Fixed half of the hinge for a drone's end arm, which folds 98° down. Datum: the arm's axis; x outward from the hinge pin, z up, in mm.

- Fixed tube: carbon, 50 outside, ends at x −14. Cables need a 45 bore beyond it.
- Pin: 8 x 40 shoulder screw across, at z −34. The arm's knuckle on it is 20 wide, 8 in radius.
- Spread, the arm's 50 tube starts at x 12. Its half shell fills the space below the axis.
- A lock collar grips both halves: M64 x 3 thread within x 26 to 41, timed so that it runs on from one half to the other, then a cone from 60 to 58 diameter, x 47 to 64.
- A 40-wide stop pad is glued on a plane through (−22.6, −35.2) and (−27.2, −45).
- 390 N up, 480 out; a dropped arm brings 16 J.
- Nothing behind x −85.
- Outdoors; 500 a year.

The thrust makes 390 × 0.48 = 187 N m and presses the arm upward. A half-round tongue above the axis meets it, out to x 64, where the force is about 187 / 0.064 = 2.9 kN. The tongue carries its half of the thread and cone, so the collar clamps it to the arm's shell without play. Its thread must be cut in time with the shell's, measured from the pin and the rib, or the collar won't screw onto both.

The material is 6061-T6, cut from an extruded tube with a rib on the pin's side. That saves milling the ears from solid. The blank is sawn, turned outside and inside, then milled.

The sleeve is 60 mm outside and bonded over 54 mm of tube. Two 5.1 mm cross holes take close-fitting bolts that set its angle and back up the bond. The ears are 40 mm over all with a 20.2 mm gap, so each has 9.9 mm on the pin. Behind them a flat heel carries the stop pad. The notch under the tongue has an 8.2 mm radius, which eases the stress at its root.

The model, in build123d:

```python
"""End fold socket."""

import math
from build123d import *

SIDE_FOLD = 113
END_FOLD = 98
TUBE_SEAT = 50.1
CABLE_BORE = 45
PIN_DROP, PIN_D, EAR_R, EARS_W, KNUCKLE_W, KNUCKLE_PLAY = 34, 8, 8, 40, 20, 0.2
TOE_SLOPE = 17  # the toe is the arm's underside, which slopes away from the knuckle; on an end arm it lands on the stop pad
HEEL_BACK, GAP_BACK, NOOK_R = {"side": 25, "end": 32}, (17, 11), 2.6  # a socket's heel meets the toe; the gap between its ears has two steps
BUFFER = (11, 12)  # height and thickness of the pad on an end socket's heel; it stops an arm that falls freely within 20 degrees
SOCKET_BLANK = (65, 45)
FOLD_BLANK_BORE = 43
SLEEVE_D, SHELL_D = 60, 60
SIDE_SLEEVE, END_SLEEVE, STUB_STOP, SLEEVE_BLEND = 82, 68, 14, 6
TONGUE_L = 64
TAPER_FROM, RING_D = 47, 58  # the collar's cone wedges tongue and shell together
FOLD_CORNER_R = 8.2
LOCK_THREAD = 64
THREAD_TO = 40
SLEEVE_SEAM, SEAM_GROOVE = 3, (2, 0.5)  # where the groove starts, and its width and depth
SLEEVE_BOLTS, BOLT_FLATS, FLAT_L, BOLT_HOLE = (-30, -55), 58, 14, 5.1  # the sleeve is bonded on its stub; the close-fitting bolts clock it and back the bond
UP = (Align.CENTER, Align.CENTER, Align.MIN)
Y = Vector(0, 1, 0)
Z = Vector(0, 0, 1)
BOTH = (1, -1)


def sin(degrees):
    return math.sin(math.radians(degrees))


def cos(degrees):
    return math.cos(math.radians(degrees))


def bore(at, along, diameter, depth):
    """Cuts a round hole in the piece that is being built."""
    with Locations(Plane(at, z_dir=along)):
        Cylinder(diameter / 2, depth, align=UP, mode=Mode.SUBTRACT)


def turned(points, axis=Axis.Z, mode=Mode.ADD):
    """Revolves an outline of (radius, place along the axis) in the piece that is being built."""
    with BuildSketch(Plane.XZ) as outline:
        Polygon(*(points if axis == Axis.Z else [p[::-1] for p in points]), align=None)
    revolve(outline.sketch, axis, mode=mode)


def outline(points, radius=0):
    """A sketch of one closed outline, with its corners rounded."""
    turning = sum(a[0] * b[1] - a[1] * b[0] for a, b in zip(points, [*points[1:], points[0]]))
    with BuildSketch(mode=Mode.PRIVATE) as sketch:
        Polygon(*(points if turning > 0 else points[::-1]), align=None)
        if radius:
            fillet(sketch.vertices(), radius)
    return sketch.sketch


def fold_profile(diameter, drop):
    with BuildSketch(Plane.YZ) as profile:
        Circle(diameter / 2)
        Rectangle(EARS_W, drop, align=(Align.CENTER, Align.MAX))
        Circle(FOLD_BLANK_BORE / 2, mode=Mode.SUBTRACT)
    return profile.sketch


def on_toe(fold, along, out):
    """A point seen along the pin, with the arm folded so far: along the toe's face and out from it, both measured from the pin."""
    turn = fold + TOE_SLOPE
    return along * cos(turn) - out * sin(turn), -along * sin(turn) - out * cos(turn) - PIN_DROP


SLEEVE_L, FOLDED, HEEL_OUT = {"side": SIDE_SLEEVE, "end": END_SLEEVE}, {"side": SIDE_FOLD, "end": END_FOLD}, {"side": EAR_R, "end": EAR_R + BUFFER[1]}


def socket_side(kind):
    """What stays of a socket, seen along the pin. A side arm's toe lies on the heel itself, an end arm's on the heel's buffer."""
    (top, drop), sleeve, fold, out = SOCKET_BLANK, SLEEVE_L[kind], FOLDED[kind], HEEL_OUT[kind]
    turn = fold + TOE_SLOPE
    foot = on_toe(fold, (drop - PIN_DROP - out * cos(turn)) / sin(turn), out)
    along = EAR_R + NOOK_R if kind == "end" else math.sqrt((EAR_R + NOOK_R) ** 2 - (EAR_R - NOOK_R) ** 2)
    nook = on_toe(fold, along, out - NOOK_R)
    roof = [on_toe(fold, EAR_R, out - NOOK_R), on_toe(fold, EAR_R, 0)] if kind == "end" else []
    with BuildSketch(Plane.XZ) as side:
        add(outline([(-sleeve, top), (-sleeve, -drop), foot, on_toe(fold, along, out), nook, *roof, (0, -PIN_DROP), (0, 0), (TONGUE_L, 0), (TONGUE_L, top)]))
        with Locations(nook):
            Circle(NOOK_R, mode=Mode.SUBTRACT)
        with Locations((0, -PIN_DROP)):
            Circle(EAR_R)
        fillet([side.vertices().sort_by_distance(corner)[0] for corner in ((0, 0), (0, EAR_R - PIN_DROP), (TONGUE_L, 0))], FOLD_CORNER_R)
    return side.sketch


def lock_turned():
    """What the collar grips on tongue and shell alike: the thread, its lead-in and the cone."""
    rise = (LOCK_THREAD - SHELL_D) / 2
    return [(LOCK_THREAD / 2, THREAD_TO - rise), (SHELL_D / 2, THREAD_TO), (SHELL_D / 2, TAPER_FROM), (RING_D / 2, TONGUE_L)]


def socket_turned(kind):
    """The turned outside of a socket, from the sleeve's end to the tongue's tip."""
    sleeve, back, clear = SLEEVE_L[kind], HEEL_BACK[kind], SOCKET_BLANK[1] + EARS_W / 4
    return [(SLEEVE_D / 2 - 0.5, -sleeve), (SLEEVE_D / 2, 0.5 - sleeve), (SLEEVE_D / 2, -back - SLEEVE_BLEND), (LOCK_THREAD / 2, -back), (clear, -back),
            (clear, EAR_R + 0.5), (LOCK_THREAD / 2, EAR_R + 0.5), *lock_turned()]


def socket_seam(kind):
    """The groove round the sleeve: radii of its rim and floor, start and end."""
    (width, depth), start = SEAM_GROOVE, SLEEVE_SEAM - SLEEVE_L[kind]
    return SLEEVE_D / 2, SLEEVE_D / 2 - depth, start, start + width


def groove(radius, floor, start, end):
    """Cuts a groove round the x axis in the piece that is being built, outside or in a bore."""
    clear = radius + math.copysign(1, radius - floor)
    turned([(floor, start), (clear, start), (clear, end), (floor, end)], Axis.X, Mode.SUBTRACT)


def socket_bored(kind):
    sleeve = SLEEVE_L[kind]
    return [(TUBE_SEAT / 2, TONGUE_L), (TUBE_SEAT / 2, 0), (CABLE_BORE / 2 + 0.8, 0), (CABLE_BORE / 2, -0.8), (CABLE_BORE / 2, -STUB_STOP), (TUBE_SEAT / 2, -STUB_STOP), (TUBE_SEAT / 2, 0.5 - sleeve), (TUBE_SEAT / 2 + 0.5, -sleeve)]


GAP_FLOORS = (-SLEEVE_D / 2 - 0.5, EAR_R + 0.5 - PIN_DROP)


def gap_sketch(back, floor):
    """A floor of the gap between the ears, which clears the knuckle."""
    with BuildSketch(Plane.XY.offset(floor)) as gap:
        with Locations((-back, 0)):
            RectangleRounded(back + 3 * EAR_R, KNUCKLE_W + KNUCKLE_PLAY, 3.2, align=(Align.MIN, Align.CENTER))
    return gap.sketch


kind = "end"

with BuildPart() as socket:
    extrude(fold_profile(*SOCKET_BLANK), SIDE_SLEEVE + 1, both=True)
    turned(socket_turned(kind) + socket_bored(kind), Axis.X, Mode.INTERSECT)
    groove(*socket_seam(kind))
    extrude(socket_side(kind), SLEEVE_D, both=True, mode=Mode.INTERSECT)
    for back, floor in zip(GAP_BACK, GAP_FLOORS):
        extrude(gap_sketch(back, floor), PIN_DROP, dir=-Z, mode=Mode.SUBTRACT)
    bore((0, -EARS_W, -PIN_DROP), Y, PIN_D, 2 * EARS_W)
    for x in SLEEVE_BOLTS:
        bore((x, -SLEEVE_D, 0), Y, BOLT_HOLE, 2 * SLEEVE_D)
        for side in BOTH:
            bore((x, side * BOLT_FLATS / 2, 0), Y * side, FLAT_L, SOCKET_BLANK[0] - BOLT_FLATS)

result = socket.part
```
